In a toy's wheel drive the motor stands at right angles to the gear pins. This gear turns the corner: 3 to 1 from the motor, then it drives the next gear. Make it for 120,000 a year.

It spins on a fixed 2 mm pin at up to 3,000 rpm, greased, between thrust faces at z -3.05 and 3.0. The motor's acetal pinion has 8 teeth of module 0.5. Its axis crosses the pin's at z 4.2, and its teeth lie 4.3 to 9.3 from the pin's axis. The next gear is an acetal wheel with 28 teeth, module 0.5, shifted by -0.25. Its centre is 9.5 away, and its teeth span z -2.5 to -0.5. The chamber's radius is 7.5, but from z 0.4 up the boss for the next gear's pin stands in it, 7.3 from this gear's axis. The worst torque is 4.3 mN m, when a child pushes the toy and the drive's clutch slips.

Both mating gears are acetal, so this one is nylon 6: unlike plastics wear less on each other and run quieter. It is moulded in one piece, parted at the disc.

Three to one from 8 teeth means 24 crown teeth. They stand on a disc of 14 mm, which leaves 0.5 to the chamber and 0.3 to the boss in it. Each is 1.1 high and 1 long, at a mean radius of about 6. The worst torque gives 4.3 / 6 = 0.7 N there, so simple straight-sided teeth will do. The disc is 1.5 thick and clears the pinion's tips by 0.2.

The centre distance of 9.5 asks for 10 teeth on the other side, shifted by +0.25 to match the wheel and to thicken their roots. They are 3 long, half a millimetre past the wheel's teeth at either side.

A hub up to z 2.9 holds the gear between its thrust faces with 0.15 of play in all, so the crown mesh stays close. The bore is 2.1.

CAD program (build123d, mm):

```python
"""Crown gear."""

import math
from functools import cache
from build123d import *

PLAY = 0.1                           # on the diameter, between the bore and its pin
SHAFT = 2
MODULE, SHIFT, BACKLASH = 0.5, 0.25, 0.08
CROWN_TEETH = 24
PINION_TEETH = 10
PINION_FACE = 3
CROWN_DISC, CROWN_TOOTH, CROWN_HUB = 1.5, 1.1, 2.9


def polar(r, angle):
    return r * math.cos(math.radians(angle)), r * math.sin(math.radians(angle))


def teeth(count, shift):
    """The face of a 20 degree involute gear, with a tooth on its x axis."""
    pitch, angle = MODULE * count / 2, math.radians(20)
    base, tip, root = pitch * math.cos(angle), pitch + MODULE * (1 + shift), pitch - MODULE * (1.25 - shift)
    involute = lambda a: math.tan(a) - a
    at_pitch = (MODULE * (math.pi / 2 + 2 * shift * math.tan(angle)) - BACKLASH / 2) / (2 * pitch)
    half = lambda r: math.degrees(at_pitch + involute(angle) - involute(math.acos(min(base / r, 1))))
    low, edges = max(base, root), []
    flank = [low, (low + tip) / 2, tip]
    for k in range(count):
        centre, following = 360 * k / count, 360 * (k + 1) / count
        up, down = ([polar(r, centre + s * half(r)) for r in flank] for s in (-1, 1))
        gap = [down[0], polar(root, centre + half(low)), polar(root, following - half(low)), polar(low, following - half(low))]
        gap = gap if low > root else gap[::3]
        edges += [Edge.make_three_point_arc(*up), Edge.make_line(up[2], down[2]), Edge.make_three_point_arc(*down[::-1]), *map(Edge.make_line, gap, gap[1:])]
    return Face(Wire(edges))


@cache
def make_crown_gear():
    pitch = MODULE * CROWN_TEETH / 2
    with BuildPart() as part:
        extrude(teeth(PINION_TEETH, SHIFT), PINION_FACE, dir=(0, 0, -1))
        with BuildSketch():
            Circle(pitch + 1)
        extrude(amount=CROWN_DISC)
        with BuildSketch():
            Circle(2)
        extrude(amount=CROWN_HUB)
        with BuildSketch(Plane.YZ.offset(pitch - 0.3)) as tooth:
            with Locations((0, CROWN_DISC)):
                Trapezoid(1.05, CROWN_TOOTH, 70, align=(Align.CENTER, Align.MIN))
        one = extrude(tooth.sketch, 1, mode=Mode.PRIVATE)
        with PolarLocations(0, CROWN_TEETH):
            add(one)
        Hole((SHAFT + PLAY) / 2)
    return part.part


result = make_crown_gear()
```
